- Job: the start button on top of a household floor robot. It passes a finger's push down to a small switch on a circuit board.
- Datum: the top of the switch's plunger, on the button's axis, z up.
- Plunger: 3.5 mm across, travel 0.25 mm.
- Opening above: a round hole of 22.6 mm through a cover 5.5 mm thick, from z 8.9 to z 14.4. The button should end flush with the cover's top.
- It goes in from below before the cover is closed, and must not fall out when the robot is turned over.
- A push anywhere on its face must work the switch. Allow 30 N from a careless thumb.
- Indoors, dusty, wiped with a damp cloth.
- 50,000 a year.

The switch lies 14.4 mm below the surface, so the button is a shallow cap with a long foot. I mould it in PC, which takes knocks and wiping. The cap is 22 mm across, 0.3 mm clear of the hole all round, with a 1.8 mm top and a skirt of about 1.5 mm.

A flange of 26 mm is wider than the hole and keeps the button in. Its top is at z 8.4, 0.5 mm under the cover, so the cover never presses the switch. Pushed at one edge, the button tips until the far side of the flange meets the cover, then levers the plunger down.

The foot is a cross, at its tip 4.7 mm over the arms and 0.7 mm thick. It covers the plunger even off centre, and sinks the visible face less than a solid post would. Its arms are 1 mm thick where they meet the 1.8 mm top; at 1.4 mm, over three quarters of it, they could still show there. A push of 30 N at the edge becomes 55 N at the tip, about 12 MPa, which is little for PC. The switch takes the same 55 N, for nothing else stops the button, and small tact switches are commonly rated for only about 30 N on the plunger. A stop on the button wouldn't spare it, since it must let the plunger go all the way down first. So I ask the board's designer for a switch rated for at least 60 N, with the same plunger, travel and height; a weaker one could be crushed. Everything draws along the axis.

The model, in build123d:

```python
"""Button."""

from build123d import *

SHELL = 2.5
DRAFT = 1.0
DEEP_DRAFT = 0.6
TOP_Z = 80
TRIM_T = 3
BUTTON_R = 11
BUTTON_PLAY = 0.5
BOARD_Z, BOARD_T = 59, 1.6


def poly(*corners):
    """A polygon; a corner's third number is its radius."""
    with BuildSketch() as s:
        turn = sum(a[0] * b[1] - b[0] * a[1] for a, b in zip(corners, corners[1:] + corners[:1]))
        Polygon(*[c[:2] for c in corners[:: 1 if turn > 0 else -1]], align=None)
        for c in corners:
            if len(c) > 2 and c[2]:
                fillet(s.vertices().sort_by_distance((*c[:2], 0))[0], c[2])
    return s.sketch


def rect(x0, x1, y0, y1, r=0):
    return poly((x0, y0, r), (x1, y0, r), (x1, y1, r), (x0, y1, r))


def oblong(w, l, r=0, at=(0, 0)):
    return rect(at[0] - w / 2, at[0] + w / 2, at[1] - l / 2, at[1] + l / 2, r)


def prism(sketch, z0, z1, draft=DRAFT):
    """The sketch drawn from z0 to z1, narrowing on its way by the draft."""
    way, solids = Vector(0, 0, z1 - z0), []
    for face in (Pos(0, 0, z0) * sketch).faces():
        solid = Solid.extrude(face, way)
        sides = [f for f in solid.faces() if abs(f.normal_at().Z) < 0.5]
        solids.append(solid.draft(sides, Plane((0, 0, z0), z_dir=way), draft) if draft else solid)
    return Part(solids)


def pad(sketch, z0, z1, draft=DRAFT):
    add(prism(sketch, z0, z1, draft))


def turned(*corners):
    """A profile in (r, z) revolved about z."""
    return Solid.revolve((Plane.XZ * poly(*corners)).face(), 360, Axis.Z)


high = TOP_Z - (BOARD_Z + BOARD_T + 5)
flange = high - TRIM_T - SHELL - BUTTON_PLAY
with BuildPart() as button:
    add(turned((0, high), (BUTTON_R - 0.1, high, 0.8), (BUTTON_R, flange), (BUTTON_R + 2, flange), (BUTTON_R + 2, flange - 1.4), (BUTTON_R - 1.5, flange - 1.4), (BUTTON_R - 1.7, high - 1.8), (0, high - 1.8)))
    pad(oblong(5, 1) + oblong(1, 5), high - 1, 0, DEEP_DRAFT)  # thin arms, so that they don't show on the face

result = button.part
```
